Two of these cross the base of a lapping machine and carry its gear case. Take x = y = 0 at the axis of the plates and z = 0 at the floor.

Each spans between the inner faces of the long base rails, at y = ±415. The rails' undersides are at z = 55. Two legs of 70 mm diameter stand on each bearer at y = ±320, at x = -180 on one and x = 230 on the other. Each leg brings about 4.4 kN (1.8 t over four legs, an estimate).

The reducers under the gear case must come out with the case in place. One is let down between the bearers and needs x = -143 to 188 free. Another covers x = 173 to 467, with its underside at z = 155, and must sink 43 mm before it can be drawn out sideways.

Wet shop. 120 a year.

The bearer has to carry two legs and still leave two reducers a way out. A hollow section of S235, 80 x 50 x 4 mm, does this with one saw cut at each end. It is 830 mm long, fits between the rails, and is welded in and painted with the frame.

It lies flat, with its underside level with the rails, so its top is at z = 105. The sunk reducer stands at z = 112 and clears it by 7 mm. On edge, the same section would reach z = 135 and stop the reducer after 20 mm.

The 80 mm width lets each bearer sit 9 mm outward of its legs. That leaves 6 and 11 mm beside the reducer that comes down between them, and the legs still stand over the inner upright wall.

Each leg is 95 mm from a rail, so the bending stress is 4,410 x 95 / 14,900 = 28 MPa, which is low for S235.

The part in CadQuery (millimetres):

```python
"""Bearer, drawn on end: z runs along its length from the end at y = -415 in the machine, and y points up there."""

import cadquery as cq

TUBE = 50
TUBE_WALL = 4
TUBE_R = 6
RAIL_H = 80
FRAME_Y = 465
INNER_Y = FRAME_Y - TUBE


def box_tube(w, h, length):
    """Hollow section along z from 0, w along x."""
    outer = (
        cq.Workplane("XY")
        .rect(w, h)
        .extrude(length)
        .edges("|Z")
        .fillet(TUBE_R)
    )
    bore = (
        cq.Workplane("XY")
        .rect(w - 2 * TUBE_WALL, h - 2 * TUBE_WALL)
        .extrude(length)
        .edges("|Z")
        .fillet(TUBE_R - TUBE_WALL)
    )
    return outer.cut(bore)


w = RAIL_H
h = TUBE
length = 2 * INNER_Y

result = box_tube(w, h, length)
```
